The foot of a 400 g walking robot, bolted under the ankle's servo housing. Datum: the floor, below the foot's centre, y forward.

- Housing: its flat underside, 19.5 mm from front to rear, rests at z = 13.5 mm, centred at y = −3.75 mm.
- Two M3 screws come down through it at x = ±5.75 mm, y = −3.75 mm, into ISO 4032 nuts that must hold themselves. The screws end at z = 9.2 mm.
- A separate plate, 48.4 × 44.4 × 1.2 mm, closes the underside flush with the floor. It has two posts in line with the screws, 6.9 mm across at their tops (z = 9.4 mm) and widening downward at 1° a side. Each has a 4.7 mm bore at its top, which the screw's end enters without touching. They must grip by friction alone.
- Footprint within 55 × 50 mm.
- Loads: the whole robot on one edge; 15 N on a screw when the ankle stalls.
- 10,000 a year.

A wide stance and a small seat for the housing give a cut-off pyramid: 51 × 47 mm at the floor, 25 × 27 mm on top. It is hollow, with walls of 1.3 to 1.6 mm, because a solid block this thick would sink as it cools and add mass. ABS suits it, and with no side holes the mould only opens and shuts, parted at the rim's widest line.

Under the top stand two collars. The upper 2.4 mm of each is a ribbed hexagon that grips the nut. Below it a tapered socket takes the plate's post over 3.5 mm, nominally 0.1 mm tight on diameter. Post and socket must each be held to ±0.045 mm on diameter, which leaves the fit 0.01 to 0.19 mm tight; at ±0.1 mm each, some plates would be loose. The 1° taper locks itself, so the plate needs no screws.

A rebate 1.2 mm deep, with 0.1 mm of gap all round, sets the plate flush. The screws lie 3.75 mm behind centre, which brings the housing's rear face level with the rear edge of the top.

CAD program (CadQuery, mm):

```python
"""Foot. Hollow cut-off pyramid with a rebate for the sole; two collars under its top take the nuts and, below them, the sole's posts."""

from math import cos, radians, tan
import cadquery as cq

PITCH = 11.5
M3_HOLE = 3.3
NUT_H = 2.4
POCKET_AF = 5.8
RIB_AF, RIB_R = 5.3, 0.6  # crush ribs that grip the smallest ISO 4032 nut
HOLD_H = 19.5
COLLAR_T = 1.2
PLAY = 0.3
FOOT_W, FOOT_L, FOOT_H, FOOT_R = 51, 47, 13.5, 5
FOOT_TOP_W, FOOT_TOP_L, FOOT_TOP_R = 25, 27, 3
FOOT_RIM, FOOT_WALL, SOLE_T, SOLE_INSET = 1.6, 1.4, 1.2, 1.2
POST_D = 6.9
POST_GRIP = 3.5
POST_PRESS = 0.1
POST_SLOPE = tan(radians(1))  # a taper that locks itself
FOOT_AHEAD = (FOOT_TOP_L - HOLD_H) / 2  # the housing's rear face is level with the top's rear edge


def row(count, pitch):
    return [(k - (count - 1) / 2) * pitch for k in range(count)]


def hexagon(across_flats):
    return across_flats / 2 / cos(radians(30))


def nut_pocket():
    """Hexagon with three crush ribs; an M3 nut that is pressed into it stays there."""
    ribs = cq.Workplane().polarArray(RIB_AF / 2 + RIB_R, 30, 360, 3).circle(RIB_R).extrude(NUT_H)
    return cq.Workplane().polygon(6, 2 * hexagon(POCKET_AF)).extrude(NUT_H).cut(ribs)


def rounded(w, l, r, z=0):
    return cq.Sketch().rect(w, l).vertices().fillet(r).moved(cq.Location((0, 0, z)))


COLLAR_R = hexagon(POCKET_AF) + COLLAR_T  # round a nut's pocket
BOLTS = row(2, PITCH)
FOOT_BOLTS = [(x, -FOOT_AHEAD) for x in BOLTS]
FOOT_CEILING = FOOT_H - FOOT_WALL

thick = FOOT_WALL * 1.35  # the wall, measured level
part_way = (FOOT_CEILING - FOOT_RIM) / (FOOT_H - FOOT_RIM)
socket, bore = POST_GRIP + PLAY, (POST_D - POST_PRESS) / 2

foot = cq.Workplane().placeSketch(
    rounded(FOOT_W - 0.8, FOOT_L - 0.8, FOOT_R - 0.4),
    rounded(FOOT_W, FOOT_L, FOOT_R, FOOT_RIM / 3),
    rounded(FOOT_W - 0.4, FOOT_L - 0.4, FOOT_R - 0.2, FOOT_RIM),
    rounded(FOOT_TOP_W, FOOT_TOP_L, FOOT_TOP_R, FOOT_H),
).loft(ruled=True)
hollow = cq.Workplane().placeSketch(
    rounded(FOOT_W - 2 * thick, FOOT_L - 2 * thick, FOOT_R - 1, SOLE_T),
    rounded(
        FOOT_W + (FOOT_TOP_W - FOOT_W) * part_way - 2 * thick,
        FOOT_L + (FOOT_TOP_L - FOOT_L) * part_way - 2 * thick,
        1.5,
        FOOT_CEILING,
    ),
).loft(ruled=True)
rebate = (
    cq.Workplane()
    .placeSketch(rounded(FOOT_W - 2 * SOLE_INSET, FOOT_L - 2 * SOLE_INSET, FOOT_R - SOLE_INSET))
    .extrude(SOLE_T)
)
foot = foot.cut(hollow).cut(rebate)

for x, y in FOOT_BOLTS:
    base = cq.Vector(x, y, FOOT_CEILING - NUT_H - socket)
    collar = cq.Solid.makeCone(COLLAR_R, COLLAR_R + 0.2, NUT_H + socket, base)
    post_hole = cq.Solid.makeCone(bore + POST_GRIP * POST_SLOPE, bore - PLAY * POST_SLOPE, socket, base)
    foot = (
        foot.union(cq.Workplane(obj=collar))
        .cut(cq.Workplane(obj=post_hole))
        .cut(nut_pocket().translate((x, y, FOOT_CEILING - NUT_H)))
    )

result = (
    foot.copyWorkplane(cq.Workplane("XY", origin=(0, 0, FOOT_H)))
    .pushPoints(FOOT_BOLTS)
    .hole(M3_HOLE, FOOT_WALL)
)
```
